- Ties the two side rails of an indoor conveyor bed together and props the deck between them.
- Heights are measured down from the deck's underside.
- Rails: inner faces 410 mm apart, webs 4 mm thick. Each web has two 6.6 mm holes for M6 screws, one above the other, 7 and 25 mm down. The undersides of the rails' deck ledges are level with the deck's.
- Deck: some of these members lie under a joint, where two panels meet with a 1 mm gap and both need a seat.
- Below, the returning belt carries a guide rib whose tip comes up to 38 mm down. It must run clear.
- Load: a 25 kg carton at mid-span, 250 N.
- One member in each machine also carries the earth connection from rail to rail.
- Fourteen a machine, 4,200 a year.

At 4,200 pieces of 410 mm, some 1.7 km a year, I extrude a hollow bar in 6063-T6 and saw it square. The sawn ends set the distance between the rails.

The die also forms two 5 mm screw ports, 18 mm apart. That is the core size of M6, so each end only needs tapping, 20 mm deep. Two screws at each end keep the bar from turning. The ports sit in 11 mm bosses that grow from the top and bottom walls, which leaves 2.5 mm of metal beside each thread.

The bar is 32 mm high, which leaves 6 mm above the belt's guide rib. It is 30 mm wide, so at a joint each deck panel gets a flat seat of 13 mm inside the rounded corners.

With walls of 2.5 mm the stress is low: 250 × 410 / 4 = 25.6 N m, over a section modulus of about 2,560 mm³ without the bosses, gives 10 MPa.

I leave the metal bare, so that it conducts to the screws of the earthed member.

CAD program (CadQuery, mm):

```python
"""Cross member. It lies along y; z = 0 is its mid-height, 16 mm below the deck's underside, and z points up."""

import cadquery as cq

NEAR, FAR = SIDES = (-1, 1)
TAIL, HEAD = ENDS = (-1, 1)
FRAME_W = 460
RAIL_W = 25
RAIL_R = 1.5
RAIL_Y = FRAME_W / 2 - RAIL_W
DIE_R = 0.5  # the small corners of the extrusions
CROSS_W, CROSS_H, CROSS_WALL, CROSS_BOSS, CROSS_PORT_DZ, CROSS_TAP = 30, 32, 2.5, 11, 9, 20  # the V-guide of the return run passes below
CROSS_PORT_D = 5  # the screw ports have the core size of M6


def make_cross_member():
    room_w, room_h = CROSS_W - 2 * CROSS_WALL, CROSS_H - 2 * CROSS_WALL
    ports = [(0, e * CROSS_PORT_DZ) for e in ENDS]

    # the room inside, narrowed by the bosses of the screw ports
    bosses = (
        cq.Workplane("XZ")
        .pushPoints([(0, e * CROSS_H / 2) for e in ENDS])
        .slot2D(CROSS_H - 2 * CROSS_PORT_DZ + CROSS_BOSS, CROSS_BOSS, 90)
        .extrude(RAIL_Y, both=True)
    )
    room = (
        cq.Workplane("XZ")
        .rect(room_w, room_h)
        .extrude(RAIL_Y, both=True)
        .cut(bosses)
        .faces(">Z or <Z")
        .edges("|Y")
        .fillet(2 * DIE_R)
    )

    part = (
        cq.Workplane("XZ")
        .rect(CROSS_W, CROSS_H)
        .extrude(RAIL_Y, both=True)
        .edges("|Y")
        .fillet(RAIL_R)
        .cut(room)
        .cut(cq.Workplane("XZ").pushPoints(ports).circle(CROSS_PORT_D / 2).extrude(RAIL_Y, both=True))
    )
    for s in SIDES:
        taps = cq.Workplane("XZ", origin=(0, s * RAIL_Y, 0)).pushPoints(ports).circle(6 / 2).extrude(s * CROSS_TAP)
        part = part.cut(taps)
    return part


result = make_cross_member()
```
